Paper stacks roll down a short track and hit a stop plate; this part hangs that plate from a fixed bridge above. Datum is the bridge's underside and the table's centreline. Two hand knobs with M5 studs come down through lengthwise slots in the bridge, 43 mm to one side and 51 to the other, and let the stop move 60 mm back from its foremost place, for which the sizes here are given. A third knob, also M5, is the handle; it sits on the centreline, 99 mm behind the first two. The stop plate, 220 mm wide, has its face 118 mm behind the slot knobs. It is clamped by M6 knobs 70 mm to either side and 44 mm down, and slides up 15 mm. Its top edge is 32 mm down. Two fixed 20 mm bars cross under the bridge, their middles 13 and 75 mm behind the slot knobs and their tops 6.5 mm below the datum. The rollers' tops are 166 mm below the datum at the stop, 163 when it is slid right back, and stacks are up to 100 mm high. A 5 kg stack may strike with 400 N, about 113 mm down. 100 a year.

The load comes in low and is held high, so the part is an angle: a 132 mm plate under the bridge and a 55 mm leg down to the stop plate. Both are 220 wide, like the stop.

The leg's length follows from the stacks. The tallest reaches 66 mm below the bridge, and the leg ends 11 mm above it. With the stop slid right back, 8 mm are left.

A blow of 400 N at 113 mm bends the corner with 45,200 / 1320 = 34 MPa in 6 mm sheet, so strength would allow less. The two slot knobs get more: the plate ends 8 mm ahead of them, so each is pulled with 45,200 / 8 / 2 = 2.8 kN, which must be tested. The bars spare them only once the plate has tipped 0.5 mm and rests there. The clamp knobs must be tested too: the stop plate stands ahead of the leg, so a blow pulls it off. Its top edge bears on the leg 12 mm above these knobs, and each is pulled with 400 × 81 / 12 / 2 = 1.35 kN. The thickness serves the threads: M5 and M6 knobs screw straight into the sheet, with six turns or more, and no loose nuts can fall among the rollers. It also leaves 0.5 mm over the bars, so the next thicker sheet would not go in.

I laser-cut S355 and fold it once, 10 mm inside the bend. Zinc plating protects it where paint would rub off as it slides. Tumbled edges suit hands that set it daily.

CAD program (CadQuery, mm):

```python
"""Comb carrier. The comb is the stop plate. z = 0 is the bridge's underside and y = 0 the table's centreline; x = 0 lies 445 ahead of the slot knobs."""

import cadquery as cq

TABLE_STEP = 965
BRIDGE_T = 2
COMB_KNOB_X = -445
COMB_KNOB_Y = (-43, 51)
COMB_L = 132
COMB_T = 6
COMB_BALL_X = -544
COMB_TINE_Y = (-105, -35, 35, 105)
COMB_TINE_W = 10
COMB_R = 10
COMB_DROP = 55
COMB_CLAMP_Y = 70
COMB_CLAMP_Z = 919

COMB_FRONT, COMB_TOP, COMB_HALF = COMB_KNOB_X + 8, TABLE_STEP - BRIDGE_T, COMB_TINE_Y[-1] + COMB_TINE_W / 2
COMB_FACE = COMB_FRONT - COMB_L + COMB_T  # where the stack stops

rear = COMB_FRONT - COMB_L

# folded sheet
carrier = (
    cq.Workplane("XZ")
    .polyline([
        (COMB_FRONT, 0),
        (rear, 0),
        (rear, -COMB_DROP),
        (COMB_FACE, -COMB_DROP),
        (COMB_FACE, -COMB_T),
        (COMB_FRONT, -COMB_T),
    ])
    .close()
    .extrude(COMB_HALF, both=True)
    .edges(cq.selectors.NearestToPointSelector((rear, 0, 0)))
    .fillet(COMB_R + COMB_T)
    .edges(cq.selectors.NearestToPointSelector((COMB_FACE, 0, -COMB_T)))
    .fillet(COMB_R)
)

# M5 for the knobs above the carrier
carrier = (
    carrier.copyWorkplane(cq.Workplane("XY"))
    .pushPoints([*[(COMB_KNOB_X, y) for y in COMB_KNOB_Y], (COMB_BALL_X, 0)])
    .hole(5, COMB_T)
)

# M6 for the knobs that clamp the comb
carrier = (
    carrier.copyWorkplane(cq.Workplane("YZ", origin=(COMB_FACE, 0, 0)))
    .pushPoints([(y, COMB_CLAMP_Z - COMB_TOP) for y in (-COMB_CLAMP_Y, COMB_CLAMP_Y)])
    .hole(6, COMB_T)
)

result = carrier
```
